- Job: main block and air cylinder of a robot's 10 kg tool changer. 1,000 a year.
- Datum: lock axis in the coupling face, Y up, Z outward. Room: 100 x 70 x 28 mm.
- Robot behind: four M6 bolts on 49 x 19.5, two 5 mm dowels at X ±24.5.
- Lock unit: flange 37 x 45 x 5.5, flush, on a 33 x 1.5 O-ring; M5 x 16 screws from behind at (±13.75, ±17.5). Its 32 mm piston runs back to Z −22; a 15.5 mm spring stands at Z −23.
- Locating pins: 6.035 mm shanks at X ±36.75, 565 N sideways each.
- Six valves at (±36, 14.3), (±36, −12.5), (±28.5, −21.3): 6.35 mm ball, 5.5 x 1.5 packing, M8 x 0.75 plug from behind. M5 fittings at the sides.
- Two M5 fittings on top feed the cylinder; piston seal sweeps Z −10.8 to −19.
- Signal modules on Z −8, M3 screws at X ±29 ±12.4, Y 28.5.
- Air 0.7 MPa, oil mist.

The block is a cylinder, a valve manifold and a structural plate at once, so I mill it from 7075-T6 and hard anodise it. The anodised 32 mm bore is the piston seal's running face.

At 90 x 63 x 25 mm it leaves a 3 mm cylinder floor, 2 mm under the spring's seat. The wall between the bore and the counterbores of the M5 screws is 1.5 mm.

Each valve has a 5 mm throat, smaller than its ball. Its chamber is therefore bored from the back, with an 8.5 mm undercut that keeps the packing in place. Cross drillings from the sides reach the chambers.

The cylinder's 2 mm feeds slant by 10° from the top ports. They enter at about Z −8.9 and −20.9, outside the seal's sweep.

The M6 heads sink into 8 mm counterbores, clear of the tool. Small holes behind the dowels vent them and let them be knocked out. A 10 mm slot runs under the flange, so a tight lock unit can be levered out.

The part in CadQuery (millimetres):

```python
"""Body."""

from math import cos, radians, tan
import cadquery as cq

BODY_W, BODY_H, BODY_T = 90, 63, 25
AXIS_H = 28.5                                # lock axis above the lower edge
BODY_TOP = BODY_H - AXIS_H
EDGE = 0.3                                   # edge break and small lead-in
LEAD = 0.5                                   # lead-in of seats and threads
STEP_X, STEP_Y, STEP_DEPTH = 13.8, 22, 8     # seats of the signal modules
RELIEF_X, RELIEF_H, RELIEF_R = 10.7, 6.2, 2.2
POCKET_PLAY, POCKET_R = 0.1, 3.2
PRY_W, PRY_DEPTH, PRY_CHAMFER = 10, 8.5, 1   # slot for levering the lock unit out
PRY_END = -19.5                              # runs under the flange
MOUNT_X, MOUNT_Y = 24.5, 9.75                # four ISO 4762 M6 bolts to the robot
MOUNT_D, MOUNT_CB_D, MOUNT_CB_DEPTH = 6.6, 10.8, 8
KNOCK_D, KNOCK_EDGE = 2.5, 0.2               # vent and knock-out hole of each dowel
DOWEL_D, DOWEL_DEPTH = 5, 8                  # H7 for the robot's ISO 8734 dowels
DOWEL_DRILL_DEPTH, REAM_STOCK = 9, 0.2
M5 = 5
M5_CORE = 4.2
M5_CLEAR = 5.5
M3 = 3
M3_CORE = 2.5
DRILL_POINT = 118
FLANGE_W = 37
FLANGE_H = 45
FLANGE_T = 5.5
FLANGE_SCREW_X, FLANGE_SCREW_Y = 13.75, 17.5
FLANGE_SCREW_SEAT = -16.4
FLANGE_CB_D = 9.5
SPIGOT_END = -8.5                            # pilot and piston stop
BORE_D, STROKE, PISTON_T = 32, 6, 6.5        # double acting
STOP_H = 1
HEAD_Z = SPIGOT_END - STOP_H                 # front of the piston's head, locked
BORE_FLOOR = HEAD_Z - PISTON_T - STROKE
BORE_LEAD, SEAL_LEAD_ANGLE = 0.8, 30
FACE_GROOVE_D = 36
FACE_GROOVE_DEPTH = 1.15
SPRING_BORE_D = 16
SPRING_SEAT_DEPTH = 1
PIN_X = 36.75
PIN_SEAT_D, PIN_SEAT_DEPTH = 8.6, 1
PIN_HOLE_D = 6
PORTS = [(36, 14.3), (36, -12.5), (28.5, -21.3)]
BARB_Y, BARB_Z, BARB_TAP_DEPTH = (14.3, -11.7, -22.3), -9.5, 7.5      # M5 x 0.8 ports
MOUTH_D, MOUTH_DEPTH, CONE_D, THROAT_D = 10, 2, 7, 5
SEAT_Z, CHAMBER_D = -3.5, 7.3                # the chamber is also the core of the plug's thread
UNDERCUT_D, UNDERCUT_W = 8.5, 1.6            # keeps the packing on its seat
PLUG_THREAD = 8
PLUG_TAP_DEPTH = 12.8
PLUG_CB_D = 10.6
PLUG_CB_DEPTH = 1.7
PLUG_GROOVE_W = 2
PLUG_BORE_D = 9
PLUG_BORE_DEPTH = PLUG_CB_DEPTH + PLUG_GROOVE_W - EDGE
RELEASE_Z, CLAMP_Z = -6.5, -18.5             # M5 x 0.8 ports of the two push-in fittings
PORT_TAP_DEPTH, PORT_DRILL_DEPTH = 5, 6.5
FEED_D, FEED_SLANT = 2, 10                   # drillings from the ports to the cylinder
FEED_L = (BODY_TOP - PORT_TAP_DEPTH - BORE_D / 2 + 0.5) / cos(radians(FEED_SLANT))
MODULE_X, MODULE_Y = 29, 28.5
MODULE_SCREW_X = 12.4
MODULE_TAP_DEPTH = 5
MODULE_DRILL_DEPTH = 6.5
SIDES = (1, -1)
PORT_SPOTS = [(s * x, y) for s in SIDES for x, y in PORTS]
MOUNT_SPOTS = [(s * MOUNT_X, t * s * MOUNT_Y) for s in SIDES for t in SIDES]
FLANGE_SPOTS = [(s * FLANGE_SCREW_X, t * s * FLANGE_SCREW_Y) for s in SIDES for t in SIDES]
DOWEL_SPOTS = [(s * MOUNT_X, 0) for s in SIDES]
PIN_SPOTS = [(s * PIN_X, 0) for s in SIDES]
EAR_SPOTS = [(s * MODULE_SCREW_X, 0) for s in SIDES]
MODULE_SCREW_SPOTS = [(s * MODULE_X + x, MODULE_Y) for s in SIDES for x, _ in EAR_SPOTS]


def half_section(*corners):
    """The sketch of a round piece or hole, from (diameter, z) corners, to revolve about Z."""
    return cq.Workplane("XZ").polyline([(d / 2, z) for d, z in corners]).close()


def hole_form(*corners):
    """A stepped hole along Z, from (diameter, z) corners."""
    end = [(0, corners[-1][1])] if corners[-1][0] else []
    return half_section((0, corners[0][1]), *corners, *end).revolve(360, (0, 0, 0), (0, 1, 0))


def point(d):
    """The length of a twist drill's point."""
    return d / 2 / tan(radians(DRILL_POINT / 2))


def tapped_hole(d, core, tap_depth, drill_depth):
    """A blind tapped hole from z = 0 down, with its lead-in and drill point."""
    return hole_form((d + 2 * EDGE, 0), (d, -EDGE), (d, -tap_depth), (core, -tap_depth), (core, -drill_depth), (0, -drill_depth - point(core)))


def copies(tool, spots):
    """The tool at each of the points or locations."""
    return cq.Workplane("XY").pushPoints(spots).eachpoint(lambda loc: tool.val().moved(loc))


def barb_place(side, y):
    return cq.Location((side * BODY_W / 2, y, BARB_Z), (0, 1, 0), side * 90)


def push_in_place(z):
    return cq.Location((0, BODY_TOP, z), (1, 0, 0), -90)


body = (
    cq.Workplane("XY")
    .moveTo(0, BODY_H / 2 - AXIS_H)
    .rect(BODY_W, BODY_H)
    .extrude(-BODY_T)
    .edges()
    .chamfer(EDGE)
)

# Steps for the signal modules, each with a relief in its corner
relief = (
    cq.Workplane("XY")
    .moveTo(RELIEF_X, STEP_Y)
    .rect(BODY_W / 2, RELIEF_H, centered=False)
    .extrude(-STEP_DEPTH)
    .edges("|Z")
    .fillet(RELIEF_R)
)
step = (
    cq.Workplane("XY")
    .moveTo(STEP_X, STEP_Y)
    .rect(BODY_W / 2, BODY_H / 2, centered=False)
    .extrude(-STEP_DEPTH)
    .union(relief)
)
body = body.cut(step).cut(step.mirror("YZ"))

# Pocket for the holder's flange, open to the steps
opening = FLANGE_W / 2 + POCKET_PLAY - RELIEF_X
openings = (
    cq.Workplane("XY")
    .pushPoints([(s * (RELIEF_X + opening / 2), STEP_Y) for s in SIDES])
    .rect(opening, RELIEF_H)
    .extrude(-FLANGE_T)
)
pocket = (
    cq.Workplane("XY")
    .rect(FLANGE_W + 2 * POCKET_PLAY, FLANGE_H + 2 * POCKET_PLAY)
    .extrude(-FLANGE_T)
    .edges("|Z")
    .fillet(POCKET_R)
    .union(openings)
)
body = body.cut(pocket)

# Pry slot
pry_slot = (
    cq.Workplane("XY")
    .moveTo(0, PRY_END - AXIS_H / 2)
    .rect(PRY_W, AXIS_H)
    .extrude(-PRY_DEPTH)
    .edges("|Z")
    .fillet(POCKET_R)
)
pry_mouth = (
    cq.Workplane("XY")
    .polyline([
        (-PRY_W / 2 - PRY_CHAMFER, -AXIS_H),
        (PRY_W / 2 + PRY_CHAMFER, -AXIS_H),
        (PRY_W / 2, -AXIS_H + PRY_CHAMFER),
        (-PRY_W / 2, -AXIS_H + PRY_CHAMFER),
    ])
    .close()
    .extrude(-PRY_DEPTH)
)
body = body.cut(pry_slot).cut(pry_mouth)

# Cylinder, with the face seal's recess and the spring's seat
mouth = -FLANGE_T - FACE_GROOVE_DEPTH
body = body.cut(
    hole_form((FACE_GROOVE_D, -FLANGE_T), (FACE_GROOVE_D, mouth), (BORE_D + 2 * BORE_LEAD * tan(radians(SEAL_LEAD_ANGLE)), mouth),
              (BORE_D, mouth - BORE_LEAD), (BORE_D, BORE_FLOOR), (SPRING_BORE_D, BORE_FLOOR),
              (SPRING_BORE_D, BORE_FLOOR - SPRING_SEAT_DEPTH))
)

# Air ports: mouth, throat, valve chamber, plug thread and seal bore
tapped, bored, sunk = PLUG_TAP_DEPTH - BODY_T, PLUG_BORE_DEPTH - BODY_T, PLUG_CB_DEPTH - BODY_T
air_port = hole_form(
    (MOUTH_D + 2 * LEAD, 0), (MOUTH_D, -LEAD), (MOUTH_D, -MOUTH_DEPTH), (CONE_D, -MOUTH_DEPTH),
    (THROAT_D, -MOUTH_DEPTH - (CONE_D - THROAT_D) / 2), (THROAT_D, SEAT_Z), (UNDERCUT_D, SEAT_Z),
    (UNDERCUT_D, SEAT_Z - UNDERCUT_W), (CHAMBER_D, SEAT_Z - UNDERCUT_W), (CHAMBER_D, tapped),
    (PLUG_THREAD, tapped), (PLUG_THREAD, bored + EDGE), (PLUG_THREAD + 2 * EDGE, bored), (PLUG_BORE_D, bored),
    (PLUG_BORE_D, sunk + EDGE), (PLUG_BORE_D + 2 * EDGE, sunk), (PLUG_CB_D, sunk), (PLUG_CB_D, -BODY_T),
)
body = body.cut(copies(air_port, PORT_SPOTS))

# Mounting bolts, dowels and locating pins
body = body.pushPoints(MOUNT_SPOTS).cboreHole(MOUNT_D, MOUNT_CB_D, MOUNT_CB_DEPTH)
drilled = DOWEL_D - REAM_STOCK
dowel_hole = hole_form(
    (KNOCK_D + 2 * KNOCK_EDGE, 0), (KNOCK_D, -KNOCK_EDGE),
    (KNOCK_D, DOWEL_DRILL_DEPTH + point(drilled - KNOCK_D) - BODY_T), (drilled, DOWEL_DRILL_DEPTH - BODY_T),
    (drilled, DOWEL_DEPTH - BODY_T), (DOWEL_D, DOWEL_DEPTH - BODY_T), (DOWEL_D, EDGE - BODY_T),
    (DOWEL_D + 2 * EDGE, -BODY_T),
)
body = body.cut(copies(dowel_hole, DOWEL_SPOTS))
pin_hole = hole_form(
    (PIN_SEAT_D, 0), (PIN_SEAT_D, -PIN_SEAT_DEPTH), (PIN_HOLE_D + 2 * EDGE, -PIN_SEAT_DEPTH),
    (PIN_HOLE_D, -PIN_SEAT_DEPTH - EDGE), (PIN_HOLE_D, -BODY_T),
)
body = body.cut(copies(pin_hole, PIN_SPOTS))

# Screws of the holder, from the back, and of the modules
body = (
    body.faces("<Z")
    .workplane(origin=(0, 0, -BODY_T))
    .pushPoints(FLANGE_SPOTS)
    .cboreHole(M5_CLEAR, FLANGE_CB_D, BODY_T + FLANGE_SCREW_SEAT)
)
module_hole = tapped_hole(M3, M3_CORE, MODULE_TAP_DEPTH, MODULE_DRILL_DEPTH)
body = body.cut(copies(module_hole, [(x, y, -STEP_DEPTH) for x, y in MODULE_SCREW_SPOTS]))

# Cross drillings from the barbs to the valve chambers
for (x, _), y in zip(PORTS, BARB_Y):
    barb_hole = tapped_hole(M5, M5_CORE, BARB_TAP_DEPTH, BODY_W / 2 - x)
    body = body.cut(copies(barb_hole, [barb_place(s, y) for s in SIDES]))

# Release and clamp ports, with their slanted feeds
push_in_places = [push_in_place(z) for z in (RELEASE_Z, CLAMP_Z)]
slant = cq.Location((0, 0, -PORT_TAP_DEPTH), (1, 0, 0), FEED_SLANT)
push_in_hole = tapped_hole(M5, M5_CORE, PORT_TAP_DEPTH, PORT_DRILL_DEPTH)
feed = cq.Workplane("XY").circle(FEED_D / 2).extrude(-FEED_L)
body = body.cut(copies(push_in_hole, push_in_places))
body = body.cut(copies(feed, [place * slant for place in push_in_places]))

result = body
```
